We need the upper deck of a drone's hub. Datum: hub centre, mm. Arms at 0°, 60° to 300°; legs at 90°, 210°, 330°.

Underneath, per arm (radius, offset): M3 threads at (125, ±13) and (188.3, ±13), 3 mm dowel at (125, 0), and motor plugs at (93, ±11.5) that fingers must reach. Per leg: M3 at (117.6, ±7.5), dowel at (117.6, 0), M3 spacers at (155, ±41). More spacers: radius 60 at 30°, 150°, 210°, 330°; radius 132 at 30°, 150°, 270°.

On top: M3 battery posts at (±96, ±82) and (±147, ±30); M3 dome posts at radius 67.8, from 45° by 90°; 6 mm damper necks at (±31, ±24); mast, M3 at (0, −115) with a 2 mm pin at (0, −107.3); 7 mm button neck at (0, 94). Cables pass at (0, ±51), a 6.4 mm battery lead at (75, −80) and the compass lead at (32, −98).

Arms push inward with 380 N, landing legs with 1.4 kN. Outdoors, 40 yearly.

Everything on this deck hangs on hole positions, so it is one flat plate, drilled and routed in one program from 2 mm 7075-T6. The landing load decides the alloy: 1.4 kN on a 3 mm dowel in 2 mm of plate is 233 MPa in bearing.

Six lobes reach out to 195 mm, which leaves 5 mm of metal beyond the outer bracket screws. Screws get 3.4 mm holes; the dowels get 3.1 mm and the mast's pin 2.1 mm, so these set position and heading. The dampers button straight into 6 mm holes.

Twelve four-sided windows, one each side of every arm, open beside the motor plugs. Fingers reach in and lift a plug off its socket, so this deck stays on when an arm is changed. At 0° and 180° the battery and its tray, 24 mm above, cover the windows and come off first. Two 52 × 10 mm slots pass the cables at (0, ±51). The battery lead and the compass lead go through the two windows of the arm at 300°; both batteries are unplugged, since either one keeps this lead live, and the lead is pushed down clear before the plug there is lifted.

The slots in the lobes and bays and the 44 mm centre hole save mass between the fittings.

The model, in CadQuery:

```python
"""Top plate."""

import math
import cadquery as cq


def sin(a):
    return math.sin(math.radians(a))


def cos(a):
    return math.cos(math.radians(a))


def tan(a):
    return math.tan(math.radians(a))


def turned(point, a):
    """A point of the plan, turned by a about the origin."""
    x, y = point
    return x * cos(a) - y * sin(a), x * sin(a) + y * cos(a)


def four(x, y):
    return [(x, y), (-x, y), (-x, -y), (x, -y)]


ARM_AZIMUTHS = (0, 60, 120, 180, 240, 300)
LEG_AZIMUTHS = (90, 210, 330)
FREE_BAYS = (30, 150, 270)
DECK_Z = 498
PLATE_T = 2
M3_CLEAR = 3.4
DOWEL_D = 3
DOWEL_PLAY = 0.1
BRACKET_R = 120
BRACKET_TOP_SCREWS = [(x, y) for x in (5, 68.3) for y in (-13, 13)]
BRACKET_TOP_DOWEL = (5, 0)
LEG_SPLAY = 23
FOOT_R = 368
SOCKET_R = FOOT_R - DECK_Z * tan(LEG_SPLAY)
SOCKET_HEAD_SCREWS = [(-39, -7.5), (-39, 7.5)]
SOCKET_HEAD_DOWEL = (SOCKET_HEAD_SCREWS[0][0], 0)
TOP_LEG_SIDE, TOP_FREE_SIDE = [(195, 19), (176, 35), (161, 50), (143, 50), (133, 53.7)], [(195, 19), (166, 31), (140.5, 40.7)]
OUTLINE_R, WINDOW_R = 6, 5
LOBE_WINDOW, SIDE_WINDOW = (148, 26, 18), [(88, 15), (120, 14), (112, 36), (96, 33)]
DOME_SLOT, DOME_SLOT_Y = (52, 10), 51  # cable ways under the dome
TRAY_BAYS, TRAY_BAY_WINDOW, TOP_HOLE_D = (30, 150, 210, 330), (92, 32, 18), 44  # under the batteries and the dome
INNER_SPACERS = [turned((60, 0), a) for a in TRAY_BAYS]  # keep the top plate from buckling under the arms' lift
HUB_SPACERS = INNER_SPACERS + [turned((132, 0), a) for a in FREE_BAYS] + [turned((155, y), a) for a in LEG_AZIMUTHS for y in (-41, 41)]
DOME_R = 73
DOME_T = 1.1
DOME_POST_D = 8
DOME_POST_AZIMUTHS = (45, 135, 225, 315)
DOME_POST_R = DOME_R - DOME_T - DOME_POST_D / 2 - 0.1
DAMPERS = four(31, 24)
DAMPER_NECK = 6
MAST_AT = (0, -115)
MAST_PIN_D = 2
MAST_PIN_AT = (0, 7.7)
BUTTON_AT = (0, 94)
BUTTON_HOLE = 7.2
BATTERY_X = 123
TRAY_SPACERS = [(-27, -82), (-27, 82), (24, -30), (24, 30)]


def rounded(points, radius):
    return cq.Sketch().polygon([*points, points[0]]).vertices().fillet(radius).reset()


def hub_outline(leg_side, free_side):
    third = [(x, -y) for x, y in reversed(leg_side)] + free_side
    third += [turned((x, -y), 60) for x, y in reversed(free_side)] + [turned(p, 60) for p in leg_side]
    return rounded([turned(p, a) for a in (0, 120, 240) for p in third], OUTLINE_R)


def on_arms(points):
    return [turned((BRACKET_R + x, y), a) for a in ARM_AZIMUTHS for x, y in points]


def on_legs(points):
    return [turned((SOCKET_R + x, y), a) for a in LEG_AZIMUTHS for x, y in points]


TOP_SCREWS = on_arms(BRACKET_TOP_SCREWS) + on_legs(SOCKET_HEAD_SCREWS) + HUB_SPACERS
TOP_DOWELS = on_arms([BRACKET_TOP_DOWEL]) + on_legs([SOCKET_HEAD_DOWEL])
MAST_PIN = (MAST_AT[0] + MAST_PIN_AT[0], MAST_AT[1] + MAST_PIN_AT[1])
TRAY_POSTS = [turned((BATTERY_X + x, y), a) for a in (0, 180) for x, y in TRAY_SPACERS]
DOME_POSTS = [turned((DOME_POST_R, 0), a) for a in DOME_POST_AZIMUTHS]

plate = cq.Workplane("XY").placeSketch(hub_outline(TOP_LEG_SIDE, TOP_FREE_SIDE)).extrude(PLATE_T)

side_window = cq.Workplane("XY").placeSketch(rounded(SIDE_WINDOW, WINDOW_R)).extrude(PLATE_T)
for a in ARM_AZIMUTHS:
    for window in (side_window, side_window.mirror("XZ")):
        plate = plate.cut(window.rotate((0, 0, 0), (0, 0, 1), a))

tray_windows = [
    cq.Location((0, 0, 0), (0, 0, 1), a) * cq.Location((TRAY_BAY_WINDOW[0], 0, 0))
    for a in TRAY_BAYS
]
plate = (
    plate
    .polarArray(LOBE_WINDOW[0], 0, 360, 6).slot2D(*LOBE_WINDOW[1:]).cutBlind(PLATE_T)
    .pushPoints(tray_windows).slot2D(*TRAY_BAY_WINDOW[1:]).cutBlind(PLATE_T)
    .pushPoints([(0, 0)]).circle(TOP_HOLE_D / 2).cutBlind(PLATE_T)
    .pushPoints([(0, DOME_SLOT_Y), (0, -DOME_SLOT_Y)]).slot2D(*DOME_SLOT).cutBlind(PLATE_T)
)

for points, diameter in (
    (TOP_SCREWS + TRAY_POSTS + DOME_POSTS + [MAST_AT], M3_CLEAR),
    (TOP_DOWELS, DOWEL_D + DOWEL_PLAY),
    ([MAST_PIN], MAST_PIN_D + DOWEL_PLAY),
    (DAMPERS, DAMPER_NECK),
    ([BUTTON_AT], BUTTON_HOLE),
):
    plate = plate.pushPoints(points).circle(diameter / 2).cutBlind(PLATE_T)

result = plate
```
